In a welding and cutting fixture, upright rods of 20 mm diameter carry a sheet-metal shell, and each is held by two of these clamps on the side of a 10 mm steel plate, where it can be set for height with a key. The rod's axis stands 20 mm from the plate's face, the clamps' lower ends are 156 mm apart, and the plate offers a strip 60 mm wide. Each rod bears a quarter of a 7 kg shell and knocks of perhaps 200 N during loading; 400 clamps are made a year.

The loads are small, so the clamp can be a plain block: 45 mm sawn from 40 x 40 mm S235 bar, which welds to the steel plate without fuss. Half the bar's width puts the bore 20 mm from the plate, so the stock size sets the distance with no machining.

The bore is 20.5 mm, loose enough for the rod to slide after welding and painting. An M6 screw from the side presses the rod against the opposite wall. Both clamps push the same way, so the rod stays upright and always settles on the same side.

The walls are 9.75 mm thick at their thinnest, which gives the M6 thread about one and a half diameters. A 45 mm length guides the rod well, and two clamps 156 mm apart take the knocks as a couple.

The model, in FreeCAD:

```python
"""Rod clamp."""

import FreeCAD as App
import Part
from FreeCAD import Vector

ROD_D = 20
LENGTH, W, H = 45, 40, 40
BORE_D = ROD_D + 0.5
SCREW_D, SCREW_DEPTH = 6, 11

clamp = Part.makeBox(W, H, LENGTH, Vector(-W / 2, -H / 2, 0))
bore = Part.makeCylinder(BORE_D / 2, LENGTH)
clamp_screw = Part.makeCylinder(SCREW_D / 2, SCREW_DEPTH, Vector(0, -H / 2, LENGTH / 2), Vector(0, 1, 0))

result = clamp.cut(bore).cut(clamp_screw)
Part.show(result)
```
